- Holds the rear edge of a washable mop cloth to the flat underside of a floor robot's mop plate.
- Datum: the centre of the plate's round rear rim, whose radius is 165 mm. Angles run from straight back.
- Further grip areas for the same cloth begin 33° to either side.
- Two clips pull on the plate's upper side 117 mm behind the centre; the underside is plain there.
- The plate is 5 mm above the floor. The cloth fills the rest.
- Worst load: a snagged cloth takes the robot's whole thrust, 29 N, along the floor.
- Always wet in use; the owner peels the cloth off for each wash.
- Yearly need: 300,000.

The cloth has to come off by hand and hold against drag, which acts along the floor. Hook tape is strong in that direction and weak when peeled, so it suits both. Self-adhesive tape, die cut to shape, needs no tool beyond a steel rule and no features on the plate.

The strip is an arc with the rim's own centre, from 138 to 159.5 mm radius, so it holds the cloth evenly 5.5 mm inside the edge. It spans 24.5° to either side and stops 8.5° short of the next grip areas, which leaves room for placing errors.

Its area is about 2,700 mm². If it took the whole 29 N alone, the shear would be 0.01 N/mm². How well the wet adhesive and the hooks last over many washes is to be tested. At 1 mm thick, the strip leaves 4 mm above the floor for the cloth.

CAD program (CadQuery, mm):

```python
"""Rear hook strip. The origin is the centre of the plate's rim, and y points straight back, so that straight back is at 90 degrees here.
The hooks face down at z = 0, and the adhesive meets the plate at z = 1."""

import math
import cadquery as cq

HOOK_TAPE = (138, 159.5)


def polar(reach, angle, about=(0, 0)):
    return (about[0] + reach * math.cos(math.radians(angle)), about[1] + reach * math.sin(math.radians(angle)))


def sector(inner, outer, start, end):
    middle = (start + end) / 2
    return (
        cq.Workplane("XY")
        .moveTo(*polar(inner, start))
        .lineTo(*polar(outer, start))
        .threePointArc(polar(outer, middle), polar(outer, end))
        .lineTo(*polar(inner, end))
        .threePointArc(polar(inner, middle), polar(inner, start))
        .close()
    )


result = sector(*HOOK_TAPE, 65.5, 114.5).extrude(1)
```
